A transformer tank's bolted cover seals on a rim round the tank's mouth. This part is the rim's piece across one end. Measure x from the tank's middle toward that end, y across, and height from the wall's top edge.

The end wall below is 8 thick, with its outer face at x = 1060. The side pieces' inner edges lie at y = ±410, and their tops, 15 high, must run on flush into this one. Wall and side pieces are welded to it, tight against oil. On top lie the cover gasket, from x = 1056 to 1081, and a stop bar from 1087 to 1137.

Seven M16 cover bolts pass at x = 1102.5, spaced 117.5 about y = 0. Their nuts, 34.5 across the flange, sit underneath. Oil at 35 kPa under the cover pulls each bolt with 1.2 kN. The unit stands outdoors. Two go into each transformer, 400 a year.

This piece has to give gasket and stop bar one flat seat and hold seven bolts outside the wall. Its section is constant, so I saw it from S235 flat bar, 90 x 15, and drill it in a jig. Its ends are chamfered for the butt welds to the side pieces, which are dressed flush where the gasket and the stop bar cross them; the model leaves the chamfers out.

The length is 820, which fills the space between the side pieces. The width runs from x = 1050 to 1140. That covers the wall's whole top edge, the gasket and the stop bar, with 3 mm left outside the bar.

The holes are 18 mm, which gives each M16 bolt 1 mm all round to find its place through cover, stop bar and rim. They sit 7.5 mm outside the rim's centre line. A nut's flange then stays 25 mm clear of the wall, which leaves room for a spanner.

The bolts pull 42.5 mm outside the wall. At 15 mm thick the rim sees 1,200 × 42.5 / (117.5 × 15² / 6) = 12 MPa there, so the oil's pressure hardly bends it.

The model, in FreeCAD:

```python
"""End rim, drawn about its own centre line: x = 0 here lies 1095 from the tank's middle. z = 0 is the wall's top edge."""

import FreeCAD as App
import Part
from FreeCAD import Vector

TANK_L = 2120
TANK_W = 840
RIM_W = 90
RIM_T = 15
RIM_OUT = 80
COVER_L = TANK_L + 2 * RIM_OUT
COVER_W = TANK_W + 2 * RIM_OUT
MOUTH_W = COVER_W - 2 * RIM_W
BOLT_PITCH_X, BOLT_PITCH_Y = 122.5, 117.5
BOLTS_X = [k * BOLT_PITCH_X for k in range(-9, 10)]
BOLTS_Y = [k * BOLT_PITCH_Y for k in range(-4, 5)]
END_RIM_HOLES = [(BOLTS_X[-1] - (COVER_L - RIM_W) / 2, y) for y in BOLTS_Y[1:-1]]
CLEAR = {5: 5.5, 6: 6.6, 8: 9, 10: 11, 12: 14, 16: 18, 20: 22, 24: 26}

length = RIM_W
width = MOUTH_W
t = RIM_T

plate = Part.makeBox(length, width, t, Vector(-length / 2, -width / 2, 0))
holes = [Part.makeCylinder(CLEAR[16] / 2, t + 2, Vector(x, y, -1)) for x, y in END_RIM_HOLES]

result = plate.cut(holes)
Part.show(result)
```
